In a robot's wrist, a bevel pinion sits on the end of a long 30 mm shaft and must be held steady. All positions are measured back along the shaft from the point where the bevel gears' axes cross.

- Pinion: its teeth are loaded at about 33 mm, with 1.2 kN across the shaft at peak torque. Its hub ends at 80 mm, against the first bearing.
- Bearings: two ball bearings 30 x 47 x 9 mm. Behind them goes a shaft seal 30 x 47 x 7 mm.
- Wrist housing: a cavity at least 120 mm across, then a 90 mm bore from 269 to 293 mm, then a 110 mm recess.
- The forearm's spigot closes that recess at 301 mm and clamps this part through a 0.5 mm shim.
- Grease in the wrist must not pass into the forearm, either along the shaft or round this part.
- 150 a year.

The pinion overhangs its first bearing, so the second belongs as far back as the housing allows. With bearing centres at 84.5 and 288 mm, the front one carries 1.2 x 255 / 203.5 = 1.5 kN.

A single tube joins the two seats. It is turned and bored from 6061-T6 bar and is 64 mm outside and 40 mm inside. That leaves 8.5 mm of wall round the front bearing. The load is modest and the part hangs far out on the arm, so aluminium suits it.

At the rear, an 89.96 mm land centres the tube in the housing. A flange 7.5 mm thick and 109 mm across fills the recess up to the shim, so the forearm clamps it and it needs no screws.

The shaft seal sits behind the rear bearing. An O-ring of 3 mm cord lies in a groove of 85.2 mm diameter, where the housing's bore squeezes it by a fifth.

CAD program (build123d, mm):

```python
"""Pinion carrier."""

from typing import NamedTuple
from build123d import *

SLIP = 0.04
BEARING_PRESS = 0.01  # of a small ball bearing in its seat: M7
SHIM = 0.5
UP = (Align.CENTER, Align.CENTER, Align.MIN)


def revolved(profile, axis=Axis.Z):
    """The profile (radius, z) turned about z; about x, it is (x, radius)."""
    with BuildPart() as body:
        with BuildSketch(Plane.XZ):
            Polygon(*profile, align=None)
        revolve(axis=axis)
    return body.part


def broken(profile, size=0.5):
    """A turned profile with its square outside corners chamfered."""
    corners = [Vector(*p) for p in profile]
    sense = sum(a.cross(b).Z for a, b in zip(corners, corners[1:] + corners[:1]))
    out = []
    for before, here, after in zip(corners[-1:] + corners, corners, corners[1:] + corners[:1]):
        a, b = here - before, after - here
        square = abs(a.dot(b)) < 1e-6 and a.cross(b).Z * sense > 0 and here.X > 0 and min(a.length, b.length) > 2.4 * size
        out += [here - a.normalized() * size, here + b.normalized() * size] if square else [here]
    return [(p.X, p.Y) for p in out]


class Bearing(NamedTuple):
    bore: float
    outside: float
    width: float

    @property
    def seam(self):
        return self.bore + 0.32 * (self.outside - self.bore)

    @property
    def race(self):
        """The groove in the inner ring."""
        return [(self.seam / 2 - deep * (self.outside - self.bore), along * self.width) for deep, along in ((0, 0.3), (0.05, 0.5), (0, 0.7))]


BEARING_6906 = Bearing(30, 47, 9)


def make_ring(bore, outside, width):
    with BuildPart() as part:
        Cylinder(outside / 2, width, align=UP)
        Cylinder(bore / 2, width, align=UP, mode=Mode.SUBTRACT)
    return part.part


SEAL_30 = Bearing(30, 47, 7)


def grooved(profile, *grooves):
    """Each groove is its diameter, and from where to where it runs."""
    with BuildPart() as part:
        add(revolved(profile))
        for d, start, end in grooves:
            add(Pos(0, 0, start) * make_ring(d, d + 6, end - start), mode=Mode.SUBTRACT)
    return part.part


NECK = -450  # the wrist housing's rear face, from the axis on which the wrist bends
WRIST_PILOT = 110
FOREARM_SPIGOT = 5  # long, at each end
WRIST_MODULE, WRIST_TEETH = 2, 72
CROSS_AXIS = -WRIST_MODULE * WRIST_TEETH  # where the bevel gears' axes cross, from that same axis; the part's own z starts here
PINION_BACK = 80
CARRIER_FLANGE, CARRIER_PILOT = 7.5, 90
CARRIER_END = CROSS_AXIS - NECK - FOREARM_SPIGOT - SHIM  # the forearm's spigot clamps the flange through a shim
O_RING_CORD = 3
O_RING_GROOVE = (CARRIER_PILOT - 1.6 * O_RING_CORD, CARRIER_END - 21, CARRIER_END - 16.85)  # squeezed by a fifth, it keeps the wrist's grease out of the forearm
CARRIER_BORE = (BEARING_6906.outside - BEARING_PRESS) / 2
CARRIER_SHOULDER = CARRIER_END - SEAL_30.width - 1 - BEARING_6906.width  # the rear bearing lies on it, ahead of a lip seal
PINION_CARRIER = broken([(CARRIER_BORE, PINION_BACK), (32, PINION_BACK), (32, CARRIER_END - 30), ((CARRIER_PILOT - SLIP) / 2, CARRIER_END - 30),
                         ((CARRIER_PILOT - SLIP) / 2, CARRIER_END - CARRIER_FLANGE), (WRIST_PILOT / 2 - 0.5, CARRIER_END - CARRIER_FLANGE),
                         (WRIST_PILOT / 2 - 0.5, CARRIER_END), (CARRIER_BORE, CARRIER_END), (CARRIER_BORE, CARRIER_SHOULDER),
                         (20, CARRIER_SHOULDER), (20, PINION_BACK + BEARING_6906.width), (CARRIER_BORE, PINION_BACK + BEARING_6906.width)])

result = grooved(PINION_CARRIER, O_RING_GROOVE)
```
